We need the cross member at the front end of a leg trainer's base. It joins two upright corner posts, each 50 mm square, and carries the foot of a strut that props the user's footplate.

Take the middle of the member's axis as datum. The posts stand with their centres 320 mm to either side, so their inner faces are at 295 mm. The axis is 75 mm above the floor. The strut's fork, 50 mm wide, is welded on top at the middle, 25 mm above the axis. It passes its load down through two legs, 57.5 mm apart between centres.

With the user's feet at mid-plate, the strut presses up to 5.1 kN down and 3.1 kN toward the middle of the machine. Both ends are welded all round to the posts. The machine stands in a damp cellar. We build 1,500 a year, one of these in each.

Two loads at right angles meet in one corner of the section, so they add up there. With 2.55 and 1.55 kN under each leg, 291 mm from the post's centre, a 50 × 50 × 2 box with a modulus of 5,660 mm³ sees (2,550 + 1,550) × 291 / 5,660 = 211 MPa. S235 would leave a tenth in hand, so the tube is S355.

The box matches the posts' width and gives the fork its flat at the right height. It is sawn square to 590 mm, which fills the gap between the posts.

Welding closes both ends. A 4 mm hole in the underside, 220 mm from the middle, lets the hot air out; underneath, it also stays out of sight. The tube is powder coated with the finished frame.

The model, in CadQuery:

```python
"""Front tube."""

import cadquery as cq

TUBE = 50
WALL = 2
VENT = 4
HALF = TUBE / 2
TRACK = 320


def bar(w, h, half, radius):
    return (
        cq.Workplane("XZ")
        .rect(w, h)
        .extrude(half, both=True)
        .edges("|Y")
        .fillet(radius)
    )


def cross_tube(half, w=TUBE, h=TUBE, wall=WALL):
    bore = bar(w - 2 * wall, h - 2 * wall, half, wall)
    return bar(w, h, half, 2 * wall).cut(bore)


# lets the air out of a tube that is welded shut
vent = (
    cq.Workplane("XY", origin=(0, TRACK - 2 * TUBE, -HALF))
    .circle(VENT / 2)
    .extrude(5, both=True)
)

result = cross_tube(TRACK - HALF).cut(vent)
```
